This pin is the axle of a thumbwheel that stands between two ears of a pump's housing. For cleaning, it must come out by hand without tools.

Distances run along the axle from the wheel's near face.

- Near ear: from -2.1 to -0.35 mm, hole 4.2 mm.
- Wheel: 9.6 mm wide, bore 3.4 mm. At 4.2 mm the bore steps out into a 5.2 mm square, free for 1.6 mm.
- Far ear: from 9.95 to 11.7 mm, hole 3.0 mm.
- The pin goes in from the near side, turns with the wheel, and must not work out.
- Load: 92 N across the axle at worst, of which the far ear takes up to 56 N.
- Steam at 121 °C.
- Quantity: 100,000 a year.

The pin has to lock, yet yield to a fingertip. A barb 0.3 mm high snaps behind the step in the wheel. It stands on a bridge 0.7 mm thick, left by an eye through the shank, and is ramped both ways. I estimate 11 to 19 N to push it out, still to be tested. The barb stays inside the wheel, so neither bearing has one running in it.

The shank is 3.4 mm, with journals of 4.0 and 3.2 mm, so the pin slides in from one side up to its shoulder. The tip stands 1.1 mm proud, with a dimple for the finger. The head stays 0.6 mm off the ear, room for a nail.

The slim end carries up to 56 N. There, 56 x 1.2 = 67 N mm would give 31 MPa in a 2.8 mm journal, the size that suits the far ear's 3.0 mm hole. That is just over polypropylene's yield of about 30 MPa, so the slim journal is 3.2 mm. That brings the stress down to 21 MPa, and that end is still tested first. The journal needs a wider hole, so I ask the housing's designer to open the far ear's from 3.0 to 3.4 mm. The pin is injection moulded, parted lengthwise through eye and barb, with a small slide along the axis for the dimple.

The part in OpenSCAD (millimetres):

```openscad
// Wheel pin. Heights from the shoulder that bears on the wheel. The pin turns with the wheel, in the ears.

$fn = 96;

EARS_W = 14;
RIM_W = 1.6;
PINION_W = 6.4;
PIN_HEAD_D = 5.2;
PIN_HEAD_H = 1.6;
PIN_HEAD_R = 1.2;
PIN_PROUD = 1;
PIN_TIP_D = 3.2;  // needs a 3.4 mm hole in the far ear
PIN_LEAD = 0.3;
DIMPLE_D = 1.5;
DIMPLE_DEPTH = 0.6;
PIN_D = 3.4;
JOURNAL_D = 4;
NAIL_GAP = 0.5;
// an eye in the pin leaves a springy bridge
BRIDGE_T = 0.7;
EYE_W = 1;
EYE_L = 7.6;
// on the bridge, behind a step in the wheel
BARB_Z = 4.2;
BARB_H = 0.3;
BARB_BACK = 0.4;
BARB_LEAD = 0.9;
WHEEL_W = 2 * RIM_W + PINION_W;
PIN_HEAD_Z = (WHEEL_W - EARS_W) / 2 - NAIL_GAP;
PIN_END = (WHEEL_W + EARS_W) / 2 + PIN_PROUD;

// Points of a quarter circle, counterclockwise from the angle start.
function quarter(x, y, r, start) =
    [for (i = [0 : $fn / 4]) let (a = start + i * 360 / $fn) [x + r * cos(a), y + r * sin(a)]];

// The solid that an outline of (radius, height) sweeps about z.
module turned(points) {
    rotate_extrude() polygon(points);
}

// head, journal, shank, and the tip that is the far journal
module body() {
    turned(concat(
        [[0, PIN_HEAD_Z - PIN_HEAD_H]],
        quarter(PIN_HEAD_D / 2 - PIN_HEAD_R, PIN_HEAD_Z - PIN_HEAD_H + PIN_HEAD_R, PIN_HEAD_R, -90),
        [
            [PIN_HEAD_D / 2, PIN_HEAD_Z],
            [JOURNAL_D / 2, PIN_HEAD_Z],
            [JOURNAL_D / 2, 0],
            [PIN_D / 2, 0],
            [PIN_D / 2, WHEEL_W - PIN_LEAD],
            [PIN_TIP_D / 2, WHEEL_W]
        ],
        quarter(PIN_TIP_D / 2 - PIN_LEAD, PIN_END - PIN_LEAD, PIN_LEAD, 0),
        [[DIMPLE_D / 2, PIN_END], [0, PIN_END - DIMPLE_DEPTH]]
    ));
}

// the barb is ramped both ways, so that a fingertip on the pin's tip pushes it out
module barb() {
    foot = PIN_D / 2 - 1.1 * BARB_H;  // just inside the shank
    translate([BARB_H, 0, BARB_Z])
        turned([
            [0, 0],
            [foot, 0],
            [PIN_D / 2, BARB_BACK],
            [foot, BARB_BACK + BARB_LEAD],
            [0, BARB_BACK + BARB_LEAD]
        ]);
}

module eye() {
    translate([PIN_D / 2 - BRIDGE_T - EYE_W / 2, 0, BARB_Z + BARB_BACK])
        rotate([90, 0, 0])
            linear_extrude(height = 2 * PIN_D, center = true)
                hull()
                    for (side = [-1, 1])
                        translate([0, side * (EYE_L - EYE_W) / 2])
                            circle(d = EYE_W);
}

difference() {
    union() {
        body();
        barb();
    }
    eye();
}
```
